Main sheet of the electrical cabinet behind a milling machine's column. Two side walls, designed separately, are welded to it and make the box 276 wide over their 1.5 mm sheets. They have front lips of their own, 15 wide, which stop 15.3 short of the box's top and bottom; there the walls end at z = 215.5. A door closes the front.

Datum: the middle of the back, outside; z toward the door, y up, x away from the column. A mounting plate, 236 x 464, stands on M5 posts at x = ±105, y = ±220. Its gear reaches z = 172 and weighs 7 kg with the plate; leave 40 for wiring. The door's foam seal is 10 wide and runs 4 to 14 inside the box's outline. Cables enter by M16 glands: from above at x = -105, z = 60, 105 and 190; from below at x = 55, z = 170 and x = -65, z = 165.

There is room for 560 high and 250 deep. Coolant mist, some vibration. 300 a year.

Back, top and bottom are one laser-cut blank of 1.5 mm DC01 with four bends. That leaves no seam between back and top, where mist settles. It is 273 wide, so that with the two walls it comes to 276.

The height is 500. The lips leave an opening of 470, so the 464 plate passes between them. The depth is 220: the gear ends at 172, and 48 is left for wires. Top and bottom turn in by 15 at the front. The seal lies between 4 and 14 from the edge, so along top and bottom it rests wholly on that lip, and at the sides on the walls' lips. The lip also stiffens the opening.

The bends have 3 mm outside radii. Five 16.3 mm holes take the glands and four of 5.5 the posts' screws; all lie in flat sheet, clear of the bends, and are cut with the blank. It is coated after the walls are welded in, so the seams are covered too.

In the four front corners the walls end at z = 215.5 and the lip's inner face lies at 218.5. The lip alone would leave a slot of 3 x 14 at each corner, behind the seal, where mist gets in to live parts. So a piece of the same sheet, 15 x 4.2, is welded across each end of both lips before the walls go on. It fills the wall's cut-back corner, flush with the wall's outer face, and stays 0.3 clear of the wall, so that the wall goes on without fitting. Between this lip and the end of the wall's lip there is also a slit of 0.3, which runs out past the seal. Before coating, the slits round the piece and along the lip are welded shut over their whole length; the welds are ground flush in front, where the seal lies.

The model, in build123d:

```python
"""Cabinet."""

from build123d import *

X, Y, Z = Vector(1, 0, 0), Vector(0, 1, 0), Vector(0, 0, 1)
FLOOR = Location()
ADD = Mode.ADD
CUT = Mode.SUBTRACT
AXES = {"X": X, "Y": Y, "Z": Z}


def facing(at, way, across=None):
    """A place whose z points along way, and whose x points across."""
    return Plane(origin=at, z_dir=way, x_dir=across).location


def way_of(place):
    return Plane(place).z_dir


FLIP = Rot(180, 0, 0)


def square_to(axis, w):
    return {"X": Plane.YZ.offset(w), "Y": Plane.XZ.offset(-w), "Z": Plane.XY.offset(w)}[axis]


def outline(points, plane=Plane.XY):
    """A closed sketch through corners (u, v) or (u, v, radius)."""
    with BuildSketch(plane) as sketch:
        Polygon(*[p[:2] for p in points], align=None)
        for u, v, radius in (p for p in points if len(p) > 2 and p[2]):
            fillet(sketch.vertices().sort_by_distance((u, v, 0))[0], radius)
    return sketch.sketch


def both_sides(half):
    """A whole outline from its half at u > 0."""
    return half + [(-p[0], *p[1:]) for p in reversed(half)]


def prism(axis, points, start, end, mode=ADD):
    extrude(outline(points, square_to(axis, start)), end - start, dir=AXES[axis], mode=mode)


def rods(places, d, start, end, mode=ADD):
    """A cylinder along the z of each place."""
    with Locations(*[p * Pos(0, 0, (start + end) / 2) for p in places]):
        Cylinder(d / 2, abs(end - start), mode=mode)


def turned(points, place=FLOOR, mode=ADD):
    """A profile of (radius, z) revolved about the z of a place."""
    plane = Plane(place * Plane.XZ.location)
    revolve(outline(points, plane), Axis(place.position, way_of(place)), mode=mode)


CLEAR = {3: 3.4, 4: 4.5, 5: 5.5, 6: 6.6, 8: 9, 10: 11, 12: 13.5, 16: 17.5}
FLATS = {3: 5.5, 4: 7, 5: 8, 6: 10, 8: 13, 10: 16, 12: 18, 16: 24}
CAP_HEAD = {**FLATS, 5: 8.5}
CAP = "ISO4762"
BUTTON = "ISO7380"
SUNK = "ISO10642"
HEX = "ISO4017"
PAN = "large pan head screw DIN 921"


class Screws:
    """Like screws. Each place is the middle of the face under a head, in the product's frame."""

    def __init__(self, kind, d, length, places):
        self.kind, self.d, self.length, self.places = kind, d, length, places

    def within(self, frame):
        return [frame.inverse() * p for p in self.places]


def clear(screws, frame, sink=0):
    """Clearance holes in the piece that lies at frame; sink is the room over the head's seat."""
    places, d = screws.within(frame), screws.d
    rods(places, CLEAR[d], -screws.length, 1, CUT)
    if screws.kind == SUNK:
        for p in places:
            turned([(0, -1.12 * d), (1.12 * d, 0), (1.12 * d, 1), (0, 1)], p, CUT)
    if sink:
        rods(places, {CAP: CAP_HEAD[d] + 1.5, PAN: 2.5 * d + 1, HEX: 2.5 * d}[screws.kind], 0, sink, CUT)


SHEET = 1.5
BEND = 2 * SHEET


def folded(span, depth, lip=0):
    """The section of a channel whose edges turn in by lip."""
    half, t = span / 2, SHEET
    rim = [(half, depth, BEND), (half - lip, depth), (half - lip, depth - t), (half - t, depth - t, t)] if lip else [(half, depth), (half - t, depth)]
    return both_sides([(half, 0, BEND), *rim, (half - t, t, t)])


CABINET_W = 276
CABINET_H = 500
CABINET_D = 220
CABINET_LIP = 15
WALL_END, WALL_GAP = CABINET_D - BEND - SHEET, 0.3  # where the side walls end in the front corners; the slit that is welded shut there
CABINET = facing((-35, 653, 720), X, Y)
MOUNT_GAP = 10
MOUNT_T = 2
CABINET_GLANDS = [CABINET * facing((x, s * CABINET_H / 2, z), s * Y)  # pendant, motor, head, supply, pump
                  for x, s, z in ((-105, 1, 190), (-105, 1, 60), (-105, 1, 105), (55, -1, 170), (-65, -1, 165))]
MOUNT_POSTS = [CABINET * Pos(u * 105, v * 220, SHEET) for u in (-1, 1) for v in (-1, 1)]
MOUNT_SCREWS = Screws(BUTTON, 5, 6, [*[p * Pos(0, 0, -SHEET) * FLIP for p in MOUNT_POSTS], *[p * Pos(0, 0, MOUNT_GAP + MOUNT_T) for p in MOUNT_POSTS]])

with BuildPart() as cabinet:
    prism("X", folded(CABINET_H, CABINET_D, CABINET_LIP), SHEET - CABINET_W / 2, CABINET_W / 2 - SHEET)
    for u in (-1, 1):  # pieces welded across the lips' ends fill the walls' cut-back corners
        for v in (-1, 1):
            inner, outer, low = v * (CABINET_H / 2 - CABINET_LIP), v * CABINET_H / 2, WALL_END + WALL_GAP
            prism("X", [(inner, low), (outer, low), (outer, CABINET_D, BEND), (inner, CABINET_D)], u * (CABINET_W / 2 - SHEET), u * CABINET_W / 2)
    rods([CABINET.inverse() * p for p in CABINET_GLANDS], 16.3, -3, 0, CUT)
    clear(MOUNT_SCREWS, CABINET)

result = cabinet.part
```
